- Joins a landing leg to a drone's arm.
- Arm: horizontal carbon tube, 35 h9, wall 1.5, with a 3.3 mm hole straight through it from side to side. That hole is the datum.
- Leg: vertical tube, 16 mm, directly below the datum. Its top end lies 20 below the arm's axis, and a 3.4 mm hole crosses it 38 below the axis, at right angles to the arm.
- Room along the arm: from 20 inboard of the datum, where a collar ends, to 65 outboard.
- The leg must not turn about the arm, and must come out for repair.
- Hard landing: 191 N up at the foot, giving 20 N·m in the arm's upright plane and 10 N·m of twist about the arm.
- Wet, muddy, chemical spray. Make 1200 a year.

Two tubes must be gripped at right angles without crushing the carbon or distorting the leg's socket. I mill the tee from 6061-T6 and anodise it.

It is 40 mm long with a 35.1 mm bore. Cross cuts free an 8.3 mm band at each end, and a 1.2 mm slit with an M3 screw pinches each band on the arm. The middle isn't slit, so the leg's socket keeps its size.

Two flush rivets through the arm's side holes set the angle. Taken alone, they carry 10 / 0.035, about 290 N each. The holes lie at mid-height, where upward bending stresses the tube least.

The leg enters a 16.1 mm socket, 28 mm deep, in a 21 mm square block with 7 mm corners. Its flats seat a cross screw and nut, so the leg can be removed. Some 2.4 mm of metal separates the socket from the arm's bore.

The part in CadQuery (millimetres):

```python
"""Leg tee."""

import math
import cadquery as cq

LEAD_IN = 0.5
SLIT = 1.2
SLIP = 0.1  # play of a tube in its socket
CORNER = 3.2  # milled inside corners
CLEAR = {3: 3.4, 4: 4.5, 5: 5.5}
TUBE_D = 35
SOCKET_D = 39
SOCKET_BORE = TUBE_D + SLIP
RIVET_HOLE = 3.3
RIVET_HEAD = 6.7
RIVET_SUNK = 0.3
LUG_W, LUG_DROP, PINCH_Z = 21, 26, -22
TEE_L = 40
TEE_PINCH_X = 16
TEE_DROP, TEE_CORNER, LEG_TOP, LEG_SCREW_Z = 48, 7, -20, -38
LEG_D = 16


def about_z(*points):
    """A piece that is round about z, from its half section (r, z)."""
    return cq.Workplane("XZ").polyline(points).close().revolve(360, (0, 0), (0, 1))


def seat(d, depth):
    """A bore from z = 0 down, with a lead-in."""
    return about_z((0, 0), (d / 2 + LEAD_IN, 0), (d / 2, -LEAD_IN), (d / 2, -depth), (0, -depth))


def rivet_sink():
    """Hole and 120 degree countersink for a flush rivet, from the head's face down."""
    sink = (RIVET_HEAD - RIVET_HOLE) / 2 * math.tan(math.radians(30))
    return about_z((0, 1), (RIVET_HEAD / 2 + math.tan(math.radians(60)), 1), (RIVET_HOLE / 2, -sink), (RIVET_HOLE / 2, -5), (0, -5))


def side_rivets(x):
    rivet = rivet_sink().rotate((0, 0, 0), (1, 0, 0), -90).translate((x, SOCKET_D / 2 - RIVET_SUNK, 0))
    return rivet, rivet.mirror("XZ")


def keyhole(drop, length):
    """A ring round the arm with a lug under it, centred along the arm."""
    lug = (
        cq.Workplane("YZ", origin=(-length / 2, 0, 0))
        .center(0, -drop / 2)
        .rect(LUG_W, drop)
        .extrude(length)
    )
    return (
        cq.Workplane("YZ", origin=(-length / 2, 0, 0))
        .circle(SOCKET_D / 2)
        .extrude(length)
        .union(lug)
        .edges(cq.selectors.BoxSelector((-1, -LUG_W, -SOCKET_D / 2), (1, LUG_W, -1)))
        .fillet(CORNER)
    )


def pinch_holes():
    """Clear on the -y side and tapped M3 on the other."""
    places = [(s * TEE_PINCH_X, PINCH_Z) for s in (1, -1)]
    clear = cq.Workplane("XZ").pushPoints(places).circle(CLEAR[3] / 2).extrude(LUG_W)
    tapped = cq.Workplane("XZ").pushPoints(places).circle(3 / 2).extrude(-LUG_W)
    return clear, tapped


# A band at each end is sawn free and pinches the arm; the middle and the leg's socket are not slit, and keep their size
leg = (
    cq.Workplane("XY", origin=(0, 0, -LUG_DROP))
    .rect(LUG_W, LUG_W)
    .extrude(LUG_DROP - TEE_DROP)
    .edges("|Z")
    .fillet(TEE_CORNER)
)
tee = keyhole(LUG_DROP, TEE_L).union(leg)

tee = tee.cut(seat(SOCKET_BORE, TEE_L).rotate((0, 0, 0), (0, 1, 0), 90).translate((TEE_L / 2, 0, 0)))
tee = tee.cut(seat(LEG_D + SLIP, TEE_DROP + LEG_TOP).rotate((0, 0, 0), (1, 0, 0), 180).translate((0, 0, -TEE_DROP)))

tee = tee.cut(cq.Workplane("XY").rarray(LUG_W + SLIT, 1, 2, 1).rect(SLIT, 2 * SOCKET_D).extrude(-TEE_DROP))
tee = tee.cut(cq.Workplane("XY").rarray(LUG_W + TEE_L, 1, 2, 1).rect(TEE_L, SLIT).extrude(-TEE_DROP))

for rivet in side_rivets(0):  # they clock the leg
    tee = tee.cut(rivet)
for hole in pinch_holes():
    tee = tee.cut(hole)
tee = tee.cut(cq.Workplane("XZ", origin=(0, 0, LEG_SCREW_Z)).circle(CLEAR[3] / 2).extrude(LUG_W, both=True))

result = tee
```
